Waste from a spin coater's bowl drops through a vertical spigot and must turn into a pipe to the rear, without wetting the belt drive beside it. Measure from the spigot's axis, on top of the drive plate.

- Plate: earthed aluminium, 6 mm thick, with 4.5 mm holes 4 mm ahead of the axis and 18 mm behind it.
- Spigot: 11.9 mm across, lowered in with the bowl. It ends 45 mm up; its O-ring sits 48 mm up, for a 12 mm bore, and is 12.7 mm across when free.
- Bowl: underside 52.5 mm up, carried elsewhere.
- Pipe: falls 3° rearward, tip 12 mm behind and 30 mm up. M12 × 1 thread, shoulder 20 mm from the tip, then an O-ring 3.5 mm further, for a 14 mm bore, 14.7 mm free. Its only earth is through this part.

Other parts begin 11 mm ahead and 11 mm towards the spindle. Resist, PGMEA, acetone, isopropanol and water run through by gravity. Keep 8 mm clear; no puddle may stand under the spigot. 100 a year.

This is a leak-tight elbow that also has to conduct. I saw it from 6061-T6 flat bar and bore it. It stays bare, because anodising would insulate the pipe from the earthed plate.

The block is 51.5 mm high, 1 mm short of the bowl. Its 12 mm socket goes down 25.5 mm, to a floor level with the lower edge of the 9 mm outlet, so the socket runs dry. About a drop stays in the thread's run-out, ahead of the pipe's tip. The outlet is bored at the pipe's 3°, threaded M12 × 1 and opened to a 14 mm seat, 8 mm long, for the pipe's O-ring. Both mouths flare, to 13.2 and 15.2 mm. That is wider than the free O-rings, which therefore enter without being cut.

A width of 20 mm leaves 3 mm beside the pipe's seat and 1 mm to the neighbour on the spindle side.

Two M4 screws hold it from below. The spigot has only 0.05 mm of play a side, so the block is shifted to suit the bowl, within the 0.25 mm that the plate's holes allow, and then tightened.

The part in CadQuery (millimetres):

```python
"""Drain block."""

import math
import cadquery as cq

DRAIN_D = 12
DRAIN_BORE = 9
BLOCK_W, BLOCK_FRONT, BLOCK_BACK, BLOCK_TOP, BLOCK_SCREWS = 20, -10, 40, 119.5, (-4, 18)
SOCKET_Z, LEAD_IN, BLOCK_THREAD = 94, 0.6, 13  # the socket's floor lies level with the outlet, so that it runs dry
PIPE_D = 14
PIPE_Z = 98
PIPE_FALL = 3
PIPE_THREAD = 20
PIPE_TIP_ROOM = 3
PIPE_SEAT_L = 8
FINE_PITCH = 1
PLATE_Z = 62
PLATE_T = 6
PLATE_TOP = PLATE_Z + PLATE_T
PIPE_IN_BLOCK = (0, BLOCK_BACK - PIPE_SEAT_L - PIPE_THREAD, PIPE_Z - PLATE_TOP)

top, seat, mouth = BLOCK_TOP - PLATE_TOP, PIPE_D / 2, PIPE_THREAD + PIPE_SEAT_L
bore, core, thread, start = DRAIN_BORE / 2, (DRAIN_D - FINE_PITCH) / 2, DRAIN_D / 2, -PIPE_IN_BLOCK[1]
tapped, lead = -1.5 * FINE_PITCH, LEAD_IN / math.tan(math.radians(30))
outlet = (
    cq.Workplane("XZ")
    .polyline([
        (0, start), (bore, start), (bore, -PIPE_TIP_ROOM), (core, -PIPE_TIP_ROOM), (core, tapped), (thread, tapped),
        (thread, PIPE_THREAD), (seat, PIPE_THREAD), (seat, mouth - lead), (seat + 2 * LEAD_IN, mouth + lead), (0, mouth + lead)])
    .close()
    .revolve(360, (0, 0, 0), (0, 1, 0))
    .rotate((0, 0, 0), (1, 0, 0), -90 - PIPE_FALL)
    .translate(PIPE_IN_BLOCK)
)
screws = (
    cq.Workplane("XY")
    .pushPoints([(0, y) for y in BLOCK_SCREWS])
    .circle(4 / 2)
    .extrude(BLOCK_THREAD)
)
block = (  # bare metal: it bonds the drain pipe to the earthed drive plate
    cq.Workplane("XY", origin=(0, (BLOCK_FRONT + BLOCK_BACK) / 2, 0))
    .box(BLOCK_W, BLOCK_BACK - BLOCK_FRONT, top, centered=(True, True, False))
    .faces(">Z")
    .workplane(origin=(0, 0, top))
    .cskHole(DRAIN_D, DRAIN_D + 2 * LEAD_IN, 60, BLOCK_TOP - SOCKET_Z)
    .cut(outlet)
    .cut(screws)
)

result = block
```
